This part caps a motor and houses its electronics. Datum: the stator's top face, on the axis; front is −Y.

- Stator: 42 mm square, 26 mm bore, M3 tie screws on a 31 mm square. Windings and terminals rise 3.9 mm, within 36.6 mm across flats. The motor's plug passes up at Y 16.
- Bearing: 21 × 5 mm, from −1 to +4, concentric with the stator's bore (rotor air gap 0.1 mm). The rotor's top is at −2.5. Thrust 400 N upwards, on its outer ring.
- A 6.35 mm screw passes through; a stop tube with an 8.55 mm foot, 4.5 mm long, snaps in round it. The foot's 8.85 mm bead starts 3.05 mm below the tube's shoulder.
- Controller: 36 mm square, underside at 12.5, M2.5 screws at (14, 7) and (−14, −7). A 1 mm thermal pad under its driver, at (−12.2, 3), is squeezed to 0.8 mm.
- M8 connector in front at height 28.2, with a flat 3.6 mm below its axis.
- Cover: seats at 40, with a 37 mm square spigot; two M3 from behind, 18 mm apart, at 35.
- 300 a year.

The air gap leads. A 25.98 mm pilot enters the stator's bore by 2 mm, and the bearing's seat is turned in the same chucking. The rest is milled from 6061-T6, which also spreads the driver's heat.

The bearing's shoulder has an 18.5 mm opening, so only the outer ring bears on it: 400 N on 78 mm² is 5 MPa. An annular pocket, 4 mm deep, clears the windings and leaves a 26.6 mm hub for the bearing.

Above the 9 mm floor is a 37.5 mm square room with 4.25 mm corners for the cutter, and 2.4 mm walls. Two posts carry the board. A ledge at 11.7 mm meets the thermal pad and leads heat into the wall.

The tie screws' heads sit on the floor under the board, so the electronics come out with the motor still clamped. A 13 × 5.2 mm slot passes the motor's plug. The connector's hole is D-shaped, which keeps it from turning, and the cover's screws are countersunk.

The part in CadQuery (millimetres):

```python
"""Housing."""

import math

import cadquery as cq

COLUMN, COLUMN_CORNER = 42.3, 4
LEAD_IN = 0.4  # chamfer of bores, seats and the room's rim
CLEAR = {2.5: 2.7, 3: 3.4, 4: 4.2}  # clearance holes of the ISO 261 coarse threads
STACK_BORE = 26
TIE_PITCH = 31
TIES = [(x * TIE_PITCH / 2, y * TIE_PITCH / 2) for x, y in ((1, 1), (-1, 1), (-1, -1), (1, -1))]
POLES = 8
COIL_ROOM, COIL_ROOM_R = 37.2, 3  # octagonal room for the end windings
PILOT_D, PILOT_H, PILOT_LEAD_IN = STACK_BORE - 0.02, 2, 0.3  # each end bell enters the stator's bore, turned with its bearing's seat
BEARING_D = 21
BEARING_W = 5
BEARING_IN = 1  # each bearing reaches so far into the stack
HOUSING_H = 40
ROOM, ROOM_R, FLOOR = 37.5, 4.25, 9
UPPER_COIL_ROOM, HUB_D = 4, 26.6
UPPER_SEAT = PILOT_H + BEARING_W - BEARING_IN  # its depth from the pilot's end
SHOULDER_D, SHOULDER_RELIEF = 18.5, 2  # the shoulder bears on the outer ring only
LEAD_SLOT_L, LEAD_SLOT_W, LEAD_SLOT_Y = 13, 5.2, 16  # the motor's plug passes here
POST_H, POST_X, POST_Y, POST_W = 3.5, 14, 7, 6  # the board stands on two posts, tapped through from the motor's side
POSTS = [(POST_X, POST_Y), (-POST_X, -POST_Y)]
LEDGE_X, LEDGE_GAP = -7, 0.8  # the driver's heat enters this ledge
PORT_Z = 28.2
PORT_PLAY, PORT_HOLE_R = 0.05, 1.6  # a D-shaped hole keeps the M8 plug from turning
COVER_SCREW_PITCH, COVER_SCREW_DOWN, COVER_SINK_D = 18, 5, 6.8  # ISO 10642 M3
COVER_SCREW_X = (-COVER_SCREW_PITCH / 2, COVER_SCREW_PITCH / 2)
TUBE_SEAT = 8.6
PORT_D = 8
PORT_FLAT = 3.6  # from the axis, along the underside of the thread
HOUSING_WALL = (COLUMN - ROOM) / 2


def coil_room():
    corner = COIL_ROOM / 2 / math.cos(math.pi / POLES)
    angles = [(2 * i + 1) * math.pi / POLES for i in range(POLES)]
    return (
        cq.Workplane("XY")
        .polyline([(corner * math.cos(a), corner * math.sin(a)) for a in angles])
        .close()
        .extrude(UPPER_COIL_ROOM)
        .edges("|Z")
        .fillet(COIL_ROOM_R)
    )


def room_outline(posts=False, ledge=False):
    """The housing's pocket: clear at the top, round the board's posts lower down, and round the ledge at the floor."""
    shape = cq.Sketch().rect(ROOM, ROOM)
    if posts:
        shape = shape.push([(2 * x, y) for x, y in POSTS]).slot(2 * POST_X, POST_W, mode="s").reset()
    if ledge:
        shape = (
            shape.push([(LEDGE_X - ROOM / 2, 0)])
            .rect(ROOM, 2 * POST_Y + POST_W, mode="s")
            .reset()
            .vertices(cq.selectors.BoxSelector((LEDGE_X - 1, -ROOM, -1), (LEDGE_X + 1, ROOM, 1)))
            .fillet(POST_W / 2)
            .reset()
        )
    return shape.vertices("<X or >X").fillet(ROOM_R).reset()


def port_hole():
    """The hole for the M8 plug's thread and its flat, seen from the front."""
    return (
        cq.Sketch()
        .circle(PORT_D / 2 + PORT_PLAY)
        .push([(0, -PORT_FLAT - PORT_PLAY - PORT_D / 2)])
        .rect(PORT_D, PORT_D, mode="s")
        .reset()
        .vertices("<Y")
        .fillet(PORT_HOLE_R)
        .reset()
    )


housing = (
    cq.Workplane("XY")
    .rect(COLUMN, COLUMN)
    .extrude(HOUSING_H)
    .edges("|Z")
    .chamfer(COLUMN_CORNER)
)

# The motor's upper end bell
hub = cq.Workplane("XY").circle(HUB_D / 2).extrude(UPPER_COIL_ROOM)
pilot = (
    cq.Workplane("XY")
    .circle(PILOT_D / 2)
    .extrude(-PILOT_H)
    .faces("<Z")
    .edges()
    .chamfer(PILOT_LEAD_IN)
)
pilot_end = cq.Workplane("XY", origin=(0, 0, -PILOT_H))
housing = (
    housing.cut(coil_room())
    .union(hub)
    .union(pilot)
    .cut(pilot_end.circle(BEARING_D / 2).extrude(UPPER_SEAT))
    .faces("<Z")
    .edges(cq.selectors.RadiusNthSelector(0))
    .chamfer(LEAD_IN)
    .cut(pilot_end.circle(SHOULDER_D / 2).extrude(UPPER_SEAT + SHOULDER_RELIEF))
)

# The room for the electronics
for outline, z in (
    (room_outline(), FLOOR + POST_H),
    (room_outline(posts=True), FLOOR + POST_H - LEDGE_GAP),
    (room_outline(posts=True, ledge=True), FLOOR),
):
    housing = housing.cut(cq.Workplane("XY", origin=(0, 0, z)).placeSketch(outline).extrude(HOUSING_H))
housing = housing.newObject(housing.faces(">Z").val().innerWires()).edges().chamfer(LEAD_IN)
housing = (
    housing.copyWorkplane(cq.Workplane("XY", origin=(0, 0, FLOOR)))
    .pushPoints([(0, 0)])
    .cskHole(TUBE_SEAT, TUBE_SEAT + 2 * LEAD_IN, 90, FLOOR)
    .pushPoints(TIES)
    .hole(CLEAR[3], FLOOR)
)
# The posts' threads with their chamfers
housing = (
    housing.copyWorkplane(cq.Workplane("XY", origin=(0, 0, FLOOR + POST_H)))
    .pushPoints(POSTS)
    .cskHole(2.5, 2.5 + 0.4, 90, FLOOR + POST_H - UPPER_COIL_ROOM)
)
housing = housing.cut(
    cq.Workplane("XY", origin=(0, LEAD_SLOT_Y, UPPER_COIL_ROOM))
    .slot2D(LEAD_SLOT_L, LEAD_SLOT_W)
    .extrude(FLOOR - UPPER_COIL_ROOM)
)

# The M8 plug in front, the cover's screws behind
housing = housing.cut(
    cq.Workplane("XZ", origin=(0, -COLUMN / 2, PORT_Z))
    .placeSketch(port_hole())
    .extrude(-HOUSING_WALL - 1)
)
back = cq.Plane(origin=(0, COLUMN / 2, HOUSING_H - COVER_SCREW_DOWN), xDir=(1, 0, 0), normal=(0, 1, 0))
housing = (
    housing.copyWorkplane(cq.Workplane(back))
    .pushPoints([(x, 0) for x in COVER_SCREW_X])
    .cskHole(CLEAR[3], COVER_SINK_D, 90, HOUSING_WALL + 1)
)

result = housing
```
